Stones carried round by a rubber track would smash the hose fittings on the back of a travel drive. Please design the wall that surrounds them, 400 a year.

The datum is the drive's axis. The wall is welded on edge to a 15 mm plate whose outline is an arc of radius 102, with flanks that close in by 8 degrees a side toward a flat end plate 150 mm from the axis. It is welded to that end plate too. A flat cover closes the far side, seated 38 mm from the plate. The fittings reach 36 mm.

Inside stand three Ø16 bosses for the cover's screws: one 83 mm from the axis, opposite the end plate, and two at 112 mm toward it, 62 mm to either side. The track's inner face passes outside at radius 118. If the machine is set down on a rock, 6 kN can act on the free edge, over some 100 mm of its length.

The rock sets the thickness. Held along one edge, the wall is a 38 mm cantilever: 6 kN × 38 = 228 N m. Over 100 mm of length, 8 mm plate sees 214 MPa. A 6 mm plate would see 380, beyond S355's yield.

One strip, 38 wide, forms the whole wall. It is laser cut and rolled in its middle to an outside radius of 100, and the legs stay straight and follow the plate's 8 degree taper. A single piece leaves no joint where the stones strike.

The outside lies 2 mm within the plate's edge, which gives the fillet weld a land, and 18 mm inside the track. The inside radius of 92 clears the nearest boss by 1 mm. The legs end square, so the outer corner touches the end plate and about 1 mm stays open at the inner one.

CAD program (FreeCAD, mm):

```python
"""Motor guard."""

import math
import FreeCAD as App
import Part
from FreeCAD import Vector

FRAME_START = 160
PLATE_T = 10  # end plate, whose far face lies at FRAME_START
END_Y = FRAME_START - PLATE_T
GUARD_R, GUARD_W, GUARD_T, GUARD_TAPER = 100, 38, 8, 8
GUARD_LEG = (END_Y - GUARD_R * math.sin(math.radians(GUARD_TAPER))) / math.cos(math.radians(GUARD_TAPER))


def side(radius):
    """Bow of the given radius with its two tangent legs, as points from the upper leg's end to the lower's."""
    s, c = math.sin(math.radians(GUARD_TAPER)), math.cos(math.radians(GUARD_TAPER))
    x, y = radius * s, radius * c
    end_x, end_y = x + GUARD_LEG * c, y - GUARD_LEG * s
    return [Vector(end_x, end_y, 0), Vector(x, y, 0), Vector(-radius, 0, 0),
            Vector(x, -y, 0), Vector(end_x, -end_y, 0)]


outer = side(GUARD_R)
inner = side(GUARD_R - GUARD_T)

profile = Part.Wire([
    Part.LineSegment(outer[0], outer[1]).toShape(),
    Part.Arc(outer[1], outer[2], outer[3]).toShape(),
    Part.LineSegment(outer[3], outer[4]).toShape(),
    Part.LineSegment(outer[4], inner[4]).toShape(),
    Part.LineSegment(inner[4], inner[3]).toShape(),
    Part.Arc(inner[3], inner[2], inner[1]).toShape(),
    Part.LineSegment(inner[1], inner[0]).toShape(),
    Part.LineSegment(inner[0], outer[0]).toShape(),
])
guard = Part.Face(profile).extrude(Vector(0, 0, GUARD_W))

result = guard
Part.show(result)
```
